Liquid and gas lines enter a laboratory cabinet at the rear of its base. This plate holds the five unions where they part, and comes out with the tubes still attached.

- It covers a window 100 wide and 20 high in a vertical steel flange. The window's centre is the datum.
- M3 threads in the flange: 56 mm left and right of the centre.
- The flange reaches 24 mm below and 26 mm above the centre. The grommet in the next opening starts 73 mm to one side.
- Five bulkhead unions, M10 x 1, with 13 mm hexagons on both sides of the plate; the inner ones must pass through the window.
- Ethyl acetate, cyclohexane and dichloromethane may drip from the joints.
- Number needed: 400 a year.

Five unions have to pass a 100 mm window. At 20 mm pitch the outer ones sit 40 mm from the centre, and their hexagons, 15 mm over the corners, reach 47.5. That leaves 2.5 mm at each end of the window and 5 mm between neighbouring hexagons.

The plate is 124 x 30 mm, so it laps the window by 12 mm at the ends, where the two screws go, and by 5 mm above and below. It is flat, 1.5 mm thick, laser-cut, with 10.2 mm holes for the unions and 3.4 mm holes for the screws.

Drips are certain here sooner or later. Painted steel would lose its paint around the nuts, so I use bare 304, passivated.

CAD program (CadQuery, mm):

```python
"""Union plate."""

import cadquery as cq

CLEAR = {3: 3.4, 4: 4.5, 5: 5.5, 6: 6.6}  # clearance holes
SHEET = 1.5
PANEL_THREAD = (10, 1)
UNION_PLATE = (124, 30)
UNION_PITCH = 20

result = (
    cq.Workplane("XY")
    .box(*UNION_PLATE, SHEET, centered=(True, True, False))
    .edges("|Z")
    .fillet(3)
    .faces(">Z")
    .workplane(origin=(0, 0, SHEET))
    .rarray(UNION_PITCH, 1, 5, 1)
    .hole(PANEL_THREAD[0] + 0.2)
    .faces(">Z")
    .workplane(origin=(0, 0, SHEET))
    .rarray(UNION_PLATE[0] - 12, 1, 2, 1)
    .hole(CLEAR[3])
)
```
